Twelve pipette tips, each held by 3 N on its cone until it has moved 0.6 mm, must be pushed off four at a time by this part. From the cones' ends, the cones measure 3.1 mm across at 0, 3.66 at 8 and 4.0 at 26 mm, at 9 mm pitch; the seated tips' rims lie at 5 mm. Its housing, 117.6 by 23.2 mm over the flat faces with corners cut 6.3 by 3.6 mm and 1.8 mm walls, ends at 16 mm and drives it down by 4.1 mm. In each narrow side, where the inner face is 56.9 mm from the middle, the housing has a window 5.6 mm wide from 26 to 29.6 mm. A spring lifts housing and part together with up to 4.5 N until the part rests on a fixed frame, 108.4 mm wide, at 17 mm. It must go in without tools, for 5,000 pipettes a year.

Each cone gets a collar with a bore of 3.9 to 4.1 mm, about 0.3 mm wider than the cone, ending at 6.9 mm, which is 1.9 mm above the tips' rims. To spread the load, the four outermost collars carry lugs 1.2 mm long and the next four lugs of 0.6 mm. The rims are met after 0.7, 1.3 and 1.9 mm, so the peak is 12 N and not 36 N, and the last four tips still get 2.2 mm of push. The lugs cover a third of the rim, so they push off centre.

A flange lies under the housing's edge and takes the whole push; a step inside the wall, with 0.15 mm of play, locates it. Two barbs snap into the windows and carry only the spring. An arm about 9.3 mm long and 1.3 mm thick bends 0.65 mm on the way in, a strain of 1.5 × 1.3 × 0.65 / 9.3² = 1.5%, which suits acetal. Two slides in the mould form the barbs' faces.

The model, in CadQuery:

```python
"""Ejector plate. A collar round each cone bears on the rim of its tip; two barbs hold it in the housing."""

import cadquery as cq

WALL = 1.8
CHANNELS = 12
PITCH = 9
ROW = [(i - (CHANNELS - 1) / 2) * PITCH for i in range(CHANNELS)]
HEAD = [(16, 58.8, 8, 52.5, 11.6), (67.5, 58.3, 4.8, 52, 9.3), (81.5, 54.6, 4.2, 50.5, 8.7), (83, 52.6, 2.5, 48.5, 5.5)]
MOUTH_X = HEAD[0][0]
EJECTOR_END, LUG_STEP, PLATE_X = 6.9, 0.6, 15
PLATE_T = 2
BARB_X = 26
FRAME_X = PLATE_X + PLATE_T


def turned(*rows):
    """A round piece about X, from the corners (x, diameter) of its section."""
    return (
        cq.Workplane("XY")
        .polyline([(x, d / 2) for x, d in rows])
        .close()
        .revolve(360, (0, 0, 0), (1, 0, 0))
    )


def octagon(w, side, face, h):
    return [(w, -side), (w, side), (face, h), (-face, h), (-w, side), (-w, -side), (-face, -h), (face, -h)]


LUGS = [(y, LUG_STEP * (abs(y) // (2 * PITCH))) for y in ROW if abs(y) > 2 * PITCH]  # past the ends of the eight outer collars, on their -Z side, so that the tips go four at a time

mouth, arm = octagon(*HEAD[0][1:]), HEAD[0][1] - WALL - 0.2

part = (
    cq.Workplane("YZ", origin=(PLATE_X, 0, 0))
    .polyline(mouth)
    .close()
    .offset2D(-0.9, "intersection")
    .extrude(MOUTH_X - PLATE_X)
    .edges("|X")
    .fillet(3)
)
frame = (
    cq.Workplane("YZ", origin=(MOUTH_X, 0, 0))
    .polyline(mouth)
    .close()
    .offset2D(-(WALL + 0.15), "intersection")
    .extrude(FRAME_X - MOUTH_X)
    .edges("|X")
    .fillet(2.2)
)
part = part.union(frame)

collar = turned((EJECTOR_END, 0), (EJECTOR_END, 5), (EJECTOR_END + 2, 6.3), (PLATE_X, 6.5), (PLATE_X, 0))
bore = turned((EJECTOR_END, 0), (EJECTOR_END, 3.9), (FRAME_X, 4.1), (FRAME_X, 0))
for y in ROW:
    part = part.union(collar.translate((0, y, 0))).cut(bore.translate((0, y, 0)))

for y, length in LUGS:
    lug = (
        cq.Workplane("XY", origin=(EJECTOR_END, y, 0))
        .polyline([(1.5, 2), (1.5, 2.9), (-length, 2.85), (-length, 2.03)])
        .close()
        .revolve(120, (0, 0, 0), (1, 0, 0))
        .rotate((0, y, 0), (1, y, 0), -150)
    )
    part = part.union(lug)

hook = (
    cq.Workplane("XY")
    .polyline([
        (FRAME_X - 0.5, arm - 1.3),
        (BARB_X + 3, arm - 1.1),
        (BARB_X + 3, arm - 0.2),
        (BARB_X + 0.6, arm + 0.75),
        (BARB_X + 0.03, arm + 0.75),
        (BARB_X + 0.03, arm - 0.1),
        (FRAME_X - 0.5, arm),
    ])
    .close()
    .extrude(3, both=True)
)
taper = (
    cq.Workplane("XZ")
    .polyline([(MOUTH_X, -2.6), (BARB_X + 3, -2.4), (BARB_X + 3, 2.4), (MOUTH_X, 2.6)])
    .close()
    .extrude(-60)
)
hook = hook.intersect(taper)
for turn in (0, 180):
    part = part.union(hook.rotate((0, 0, 0), (1, 0, 0), turn))

result = part
```
